Above a robot's battery bay, a shelf must carry a sagging bag of leaves and a rucksack, 80 N together, with three electronic units hung beneath it. It rests on two slotted cross rails 30 mm wide, with centre lines at 15 and 357 mm from the frame's rear face, which take M6 screws anywhere along their tops; posts at the corners leave 450 mm between them. All units hang by M4 screws, placed here by x from the rear face and y from the middle: a computer with a 75 mm square of holes about (95, 130), an interface with two holes 50 mm apart across the frame about (300, 170), and a charge socket with two holes 30 mm apart lengthwise about (215, 203). Two shelves are made a year, for outdoor use.

With all interfaces in one plane, a flat plate does the job: 5052-H32 sheet, laser-cut with every hole in one pass.

It is 372 mm long, to cover both rails fully, and 448 mm wide, which leaves 1 mm to the posts on each side. Four 6.6 mm holes at y = ±205 mm meet the rails' slots. Eight 4.5 mm holes carry the units, whose screws go in from above.

Thickness follows from the clear span of 312 mm between the rails. With 80 N along the middle, spread over the full width, 2 mm sheet sees 21 MPa and sags by about 2.4 mm. Sheet of 1 mm would sag eight times as much. Folded edges would stiffen the plate, but at this load they aren't needed. The corners have a 3 mm radius, so that they don't catch hands or cloth.

CAD program (FreeCAD, mm):

```python
"""Shelf panel."""

import FreeCAD as App
import Part
from FreeCAD import Vector

BAR = 30  # light slotted profile 30 x 30, slot 8
WIDTH = 510
REAR_X = BAR / 2
MID_X = 357
M4_FREE = 4.5
M6_FREE = 6.6
THIN = 2
PANEL_W = WIDTH - 2 * BAR - 2
SHELF_SCREWS = [(x, y) for x in (REAR_X, MID_X) for y in (-205, 205)]
COMPUTER_AT = (95, 130)
COMPUTER_HOLES = 75
INTERFACE_AT = (300, 170)
INTERFACE_HOLES = 50
CHARGE_AT = (215, 203)
CHARGE_HOLES = [(-15, 0), (15, 0)]


def corners(w, h):
    return [(a * w / 2, b * h / 2) for a in (-1, 1) for b in (-1, 1)]


def shelf_holes():
    units = ((COMPUTER_AT, corners(COMPUTER_HOLES, COMPUTER_HOLES)), (INTERFACE_AT, corners(0, INTERFACE_HOLES)[:2]), (CHARGE_AT, CHARGE_HOLES))
    return [(x + u, y + v) for (x, y), holes in units for u, v in holes]


panel = Part.makeBox(MID_X - REAR_X + BAR, PANEL_W, THIN, Vector(REAR_X - BAR / 2, -PANEL_W / 2, 0))
panel = panel.makeFillet(3, [e for e in panel.Edges if abs(e.CenterOfMass.z - THIN / 2) < 1e-6])

holes = [Part.makeCylinder(M6_FREE / 2, THIN, Vector(x, y, 0)) for x, y in SHELF_SCREWS]
holes += [Part.makeCylinder(M4_FREE / 2, THIN, Vector(x, y, 0)) for x, y in shelf_holes()]

result = panel.cut(holes)
Part.show(result)
```
